The cam gives a strain wave gear its wave: it turns with the motor and holds a thin ball bearing oval. Its rear face is the datum.

The bearing's inner race has a 59 mm bore and is 8.6 mm wide, with its rear edge 1 mm in front of the datum. It needs 0.04 mm of press on diameter. The cam must lift it 0.41 mm on the long axis and let it sink as much on the short one.

A 26 mm hub passes through, and the cam must be free to wander 0.3 mm from it in any direction. Drive comes from behind through two lugs in line, 7.96 mm wide, from radius 16.2 to 21, which reach 3.4 mm past the datum. The lugs stand on a slider that the hub turns, and that is itself free to slide 0.3 mm either way on the hub, square to the lugs' line. Peak torque is 6 Nm at up to 2,000 rpm, in grease. Build rate: 5,000 a year.

I start from a circle of 59.04 mm, the race's bore plus its press, and add and take 0.41 mm. That gives 59.86 mm on the long axis and 58.22 on the short. Four tangent arcs, of about 28.5 and 30.5 mm radius, join them without a kink for the race to bend over.

The cam is C45, turned from bar, slotted from behind and finish milled round the contour. The hardened race carries the balls, so the cam itself needs no hardening. A 61.6 mm shoulder, 1 mm thick, stops the race.

The 26.6 mm bore gives the 0.3 mm of float: the cam slides on the lugs along its slot, and moves with the slider across it. One slot, 8 mm wide, 4 deep and 48 long, takes both lugs with 0.04 mm of slack and room at their ends. Four 5.5 mm holes on a 42 mm circle lighten the cam and hold it to a plate while the contour is milled.

CAD program (build123d, mm):

```python
"""Cam. z = 0 on the rear face; the long axis and the slider's slot lie along x."""

import math
from build123d import *

LEAD = 0.3  # lead-in on pilots, seats and holes
PRESS = 0.04  # interference on diameter
module = 0.4
wave = module  # how far the cam lifts the flexspline on its long axis, over the balls; the tube cones, so its mouth lifts a fifth more
race_clearance = 0.02  # on diameter, left when the inner race is pressed on the cam, so that the warm bearing runs free
inner_race_bore = 59
inner_race_width = 8.6
cam_shoulder_d, cam_shoulder = 61.6, 1
cam_rise = wave + race_clearance / 2  # it takes up the bearing's clearance on the long axis
cam_long, cam_short = (inner_race_bore + PRESS) / 2 + cam_rise, (inner_race_bore + PRESS) / 2 - cam_rise
cam_hole, cam_holes, cam_hole_circle = 5.5, 4, 42  # they lighten the cam, and hold it while its contour is cut
hub_d = 26
float_d = hub_d + 0.6  # bores of cam and slider: the cam finds its own centre
slot_width = 8
slot_corner = 2.2
slot_depth = 4
slot_length = 48
ON_BASE = (Align.CENTER, Align.CENTER, Align.MIN)


def polar(r, angle):
    return r * math.cos(math.radians(angle)), r * math.sin(math.radians(angle))


cam_hole_spots = [polar(cam_hole_circle / 2, (k + 0.5) * 360 / cam_holes) for k in range(cam_holes)]


def cam_arcs():
    """The cam's contour as four tangent arcs: the radius on the long axis, that on the short axis, and where they meet."""
    chord = math.hypot(cam_long, cam_short)
    half = (chord - (cam_long - cam_short)) / 2
    nose_r, flank_r = half * chord / cam_long, (chord - half) * chord / cam_short
    x, y = cam_long - nose_r, flank_r - cam_short
    return nose_r, flank_r, (x + nose_r * x / math.hypot(x, y), nose_r * y / math.hypot(x, y))


nose_r, flank_r, (x, y) = cam_arcs()
with BuildPart() as cam:
    Cylinder(cam_shoulder_d / 2, cam_shoulder, align=ON_BASE)
    with BuildSketch(Plane.XY.offset(cam_shoulder)):
        with BuildLine():
            RadiusArc((x, -y), (x, y), -nose_r)
            RadiusArc((x, y), (-x, y), -flank_r)
            RadiusArc((-x, y), (-x, -y), -nose_r)
            RadiusArc((-x, -y), (x, -y), -flank_r)
        make_face()
    extrude(amount=inner_race_width)
    chamfer(cam.edges().group_by(Axis.Z)[-1], LEAD)
    Hole(float_d / 2)
    chamfer([e for e in cam.edges().filter_by(GeomType.CIRCLE) if abs(e.radius - float_d / 2) < 1e-6], LEAD)
    with Locations(*cam_hole_spots):
        Hole(cam_hole / 2)
    with BuildSketch():
        RectangleRounded(slot_length, slot_width, slot_corner)
    extrude(amount=slot_depth, mode=Mode.SUBTRACT)

result = cam.part
```
